Behind the aft cross beam of a survey catamaran, a light outrigger holds a satellite antenna on a 25 mm post and serves as a handhold when the boat is carried. From the middle of the beam's aft face at its top edge, the post's M8 screw stands 315 aft; the beam is 610 wide and 40 deep, a 50 mm box-tube leg falls away at 38° from each end with its aft face flush, and the hulls end at 457. Two 3 mm webs, welded under the outrigger 219 to each side of the middle, run 140 aft from the beam to the skirts; they reach down as far as the beam and lead a lift into its top and bottom walls. A 5 mm pad, 56 across, is welded under the plate round the post's screw. Half of the 62 kg boat, 304 N, may hang on the tip, in salt spray; 60 are needed a year.

A flat plate would sag, so the frame is a pointed tray of 3 mm 5052 sheet with skirts 46 deep along both sides and the tip. It narrows from the beam's full width to about 120 mm at 422 aft. The side skirts butt on the legs, which spreads the welds beyond the beam.

A large window, open toward the beam, saves weight and leaves two arms. Each is narrowest 105 from the beam, where the lift gives 304 x 317 mm = 96 N m. Shared by two angle sections of about 1,600 mm³, that is 30 MPa, twist and the webs' help not counted.

The plate stays whole round the post's 9 mm hole. All bends have a 3 mm inside radius, and one laser-cut blank gives the whole piece. It is powder-coated with the welded frame.

The part in CadQuery (millimetres):

```python
"""Stern frame."""

import math
import cadquery as cq


def cos(degrees):
    return math.cos(math.radians(degrees))


def tan(degrees):
    return math.tan(math.radians(degrees))


THICK = 3
CLEAR = {3: 3.4, 4: 4.5, 5: 5.5, 6: 6.6, 8: 9, 10: 11}  # ISO 273 medium
SHOULDER = 305
AFT_BEAM_X = -518
AFT_BEAM_W = 50
SKIRT = 46
STERN_FRAME = (422, 60)
STERN_WINDOW = [(0, 110), (105, 95, 6), (105, 200, 4), (275, 92, 8)]
POST_X = 858


def both_sides(half):
    """The corners on the +y side, followed by their mirror images."""
    return half + [(c[0], -c[1], *c[2:]) for c in reversed(half)]


def setback(angle, t):
    """From the corner of two outer faces to the start of their bend."""
    return 2 * t * tan(abs(angle) / 2)


def flange(a, b, start, end, drop, t):
    """A bend down from the edge a-b of the plate, which lies to its right, and the flat below it.
    The flat runs from start to end, measured along the edge from a."""
    a, b, up = cq.Vector(*a), cq.Vector(*b), cq.Vector(0, 0, 1)
    along = (b - a).normalized()
    out = up.cross(along)
    c = math.sqrt(0.5)
    bend = (
        cq.Workplane(cq.Plane(origin=a, xDir=out, normal=along))
        .moveTo(0, 0)
        .threePointArc((2 * t * c, 2 * t * (c - 1)), (2 * t, -2 * t))
        .lineTo(t, -2 * t)
        .threePointArc((t * c, t * (c - 2)), (0, -t))
        .close()
        .extrude((b - a).Length)
    )
    flat = (
        cq.Workplane(cq.Plane(origin=a + out * (2 * t) - up * (2 * t), xDir=along, normal=out))
        .moveTo(start, 0)
        .rect(end - start, drop, centered=False)
        .extrude(-t)
    )
    return bend.union(flat)


def frame_lean(size):
    """The angle of an end frame's skirts to the centreline."""
    return math.degrees(math.atan((SHOULDER - size[1]) / size[0]))


def end_frame(size, window, post_x):
    """A pointed plate with a window, from the face of its cross beam along +x. Its skirts butt on the legs."""
    length, back, lean = size[0], setback(90, THICK), frame_lean(size)
    root = SHOULDER - back / cos(lean)
    nose = (length - back, root - (length - back) * tan(lean))
    drop, side, lap = SKIRT - back, nose[0] / cos(lean), THICK * tan((90 - lean) / 2) - 0.2

    corners = both_sides([*window[::-1], (0, root), nose])
    plate = (
        cq.Workplane("XY")
        .polyline([c[:2] for c in corners])
        .close()
        .moveTo(post_x, 0)
        .circle(CLEAR[8] / 2)
        .extrude(-THICK)
    )
    # A third number is the radius of that corner
    for corner in corners:
        if len(corner) == 3:
            x, y, radius = corner
            plate = plate.edges(cq.selectors.NearestToPointSelector((x, y, -THICK / 2))).fillet(radius)

    start = 0.3
    port = (start * cos(lean), root - start * cos(lean) * tan(lean))
    skirt = flange(port, nose, -THICK * tan(lean) - start, side - start + lap, drop, THICK)
    front = flange(nose, (nose[0], -nose[1]), -lap, 2 * nose[1] + lap, drop, THICK)
    return plate.union(skirt).union(skirt.mirror("XZ")).union(front)


STERN_ROOT = AFT_BEAM_X - AFT_BEAM_W / 2

result = end_frame(STERN_FRAME, STERN_WINDOW, POST_X + STERN_ROOT)
```
